Control wires of up to 6 A reach the small make and break contacts of a contactor's auxiliary blocks through this conductor, of which 5,000 are needed a year. In mm from the block's centre: a contact tip 2.5 in diameter is brazed on at 6, on the front face for a make contact and on the rear face for a break contact; a moulded wall from 9.5 to 10.8 has a slot 3 wide, which must hold the conductor against a pull on the wire; and a screw clamp 6 long, centred at 14, has a flat floor 4 wide between its bends, level with the slot's floor, where an M3 screw presses a 1.8 thick ferrule onto the conductor. Each tip is pressed with at most 0.85 N, in air at 54 °C.

Slot and clamp have their floors at one level, so a flat blade joins tip and wire without a bend. It is the same on both faces, and one piece therefore serves make and break contacts at either end of a block. The blade is 13 mm long and 4 mm wide, the full flat of the clamp's floor; a wider one would ride up on the bends. It runs 2 mm past the tip's centre, so the whole tip is backed. A waist 3 mm wide and 2.2 mm long drops into the wall's slot. When the wire is pulled, the 0.3 mm radii in the waist's corners meet the slot's edges after 0.15 mm either way, and the flat shoulders behind them allow 0.45 mm at most. At 0.8 mm thick the waist has 2.4 mm², or 6 / 2.4 = 2.5 A/mm². Brass is stiff enough under the screw, and silver plating keeps the joint's resistance low. At 5,000 a year of such a simple outline, a blanking die pays.

The part in build123d (millimetres):

```python
"""Auxiliary contact. The origin is the middle of the clamp, 14 from the block's centre, on the blade's rear face; +y points away from that centre and +z to the front."""

import math
from collections import namedtuple
from functools import cache
from build123d import *

Clamp = namedtuple("Clamp", "w l h t thread screw head head_h")
CONTROL_CLAMP = Clamp(6.4, 6, 8, 0.8, 3, 6, 5.6, 2.4)
TAG_W = 4
TAG_T = 0.8
AUX_SCREW_Y = 14
AUX_RIB = 1.3
AUX_ROOM = 9.5
AUX_WAIST = 3
AUX_TIP_Y = 6
SIDES = (1, -1)
CUT = Mode.SUBTRACT


def rect(w, l, at=(0, 0), r=0):
    with BuildSketch() as sketch:
        with Locations(at):
            RectangleRounded(w, l, r) if r else Rectangle(w, l)
    return sketch.sketch


def merged(sketches, less=(), r=0):
    """Several sketches as one, with every corner that has room for it rounded to r."""
    with BuildSketch() as sketch:
        add(list(sketches))
        if less:
            add(list(less), mode=CUT)
        if r:
            ends = [(edge @ u, edge % u * (1 - 2 * u), edge.length) for edge in sketch.edges() if not edge.is_closed for u in (0, 1)]
            meets = [(v, *[(way, length) for at, way, length in ends if (at - v.center()).length < 1e-4][:2]) for v in sketch.vertices()]
            kinks = [(m[0], m[1][0].get_angle(m[2][0]), min(m[1][1], m[2][1])) for m in meets if len(m) == 3]
            fillet([v for v, angle, room in kinks if angle < 170 and 2.2 * r < room * math.tan(math.radians(angle / 2))], r)
    return sketch.sketch


def pad(sketches, start, end, plane=Plane.XY, draft=0, mode=Mode.ADD, blend=0):
    """Extrudes one sketch or several between two levels over a plane; draft narrows them toward the end, whose edges are rounded to `blend`."""
    solids = []
    for sketch in sketches if isinstance(sketches, list) else [sketches]:
        for face in sketch.faces():
            solid = Solid.extrude(face, (0, 0, abs(end - start)))
            if draft:
                solid = solid.draft(solid.faces() - solid.faces().filter_by(Plane.XY), Plane.XY, draft)
            if blend:
                solid = solid.fillet(blend, solid.edges().group_by(Axis.Z)[-1])
            solids.append(plane.offset(start).location * (solid if end > start else solid.mirror(Plane.XY)))
    add(solids, mode=mode)


def slab(sketch, thickness):
    with BuildPart() as part:
        pad(sketch, 0, thickness)
    return part.part


@cache
def make_aux_blade():
    start, end, wall = AUX_TIP_Y - 2 - AUX_SCREW_Y, CONTROL_CLAMP.l / 2, AUX_ROOM + AUX_RIB / 2 - AUX_SCREW_Y
    waist = [rect(2, AUX_RIB + 0.9, (side * (AUX_WAIST / 2 + 1), wall), 0.3) for side in SIDES]
    return slab(merged([rect(TAG_W, end - start, (0, (start + end) / 2), 0.5)], waist), TAG_T)


result = make_aux_blade()
```
